An axle pins each of the six belt idlers of a gantry between two aluminium jaws. Heights count from a step in the upper jaw. Above the step is a 4.0 mm bore, at least 2.35 mm deep to the jaw's top, which has to stay flush. Below it a 3.0 mm bore runs down through 1.4 mm of jaw, then comes an 11.5 mm gap with the idler, then the lower jaw from -12.9 to -15.6 mm, or deeper at two of the six. The idler's fixed sleeve has a bore of 3.00 to 3.02 mm and fills nearly the whole gap. At a motor stall the belt pulls sideways with up to 235 N. The axle does not turn, must not work loose, and goes in from above once the idler is in place. Make 4,800 a year.

A screw or clip would need room above the jaw, and there is none. So the axle has a head that is pressed into the 4 mm bore and holds it by itself. The head is straight-knurled to 4.08 mm over the ridges and 2.3 mm long, which keeps it just below the surface. It stops on the step, so the fitter can't press it too deep.

The shank is 2.98 mm and slips through both jaws and the sleeve. It is 15.5 mm long and ends 0.1 mm inside the underside of the thinner lower jaws. With 235 N spread over the 11.5 mm gap, the bending moment is 235 x 11.5 / 8 = 338 N mm, or 130 MPa. Stainless steel 303 yields at about 240 MPa even when annealed, so it holds with a factor of 1.8. Aluminium 6061-T6, at about 275 MPa, would hold too, but it would bend nearly three times as far, and its knurl would flatten against the aluminium jaw instead of biting.

I use 303 because it turns and knurls cleanly in one chucking and needs no coating on the fit.

CAD program (build123d, mm):

```python
"""Idler axle, head up. z counts from the shank's lower end, so the step in the upper jaw is at z = 15.5."""

from build123d import *

LEAD = 0.3
PIN_PRESS = 0.02
PIN_SLIP = 0.02
AXLE_D = 3
AXLE_HEAD_D = 4
AXLE_SHANK = 15.5
AXLE_HEAD = 2.3


class Turned(BasePartObject):
    """A round body about z, from its half section as (diameter, z) points."""

    def __init__(self, points, mode=Mode.ADD):
        section = Face(Wire.make_polygon([(d / 2, 0, z) for d, z in points]))
        super().__init__(Solid.revolve(section, 360, Axis.Z), mode=mode)


def axle_profile():
    """The head is straight-knurled, measured over the knurl, and stops on a step in the upper jaw."""
    shank, head, top = AXLE_D - PIN_SLIP, AXLE_HEAD_D + 4 * PIN_PRESS, AXLE_SHANK + AXLE_HEAD
    return [(shank - 2 * LEAD, 0), (shank, LEAD), (shank, AXLE_SHANK), (head - LEAD, AXLE_SHANK), (head, AXLE_SHANK + LEAD), (head, top)]


profile = axle_profile()
with BuildPart() as axle:
    Turned([(0, 0), *profile, (0, profile[-1][1])])

result = axle.part
```
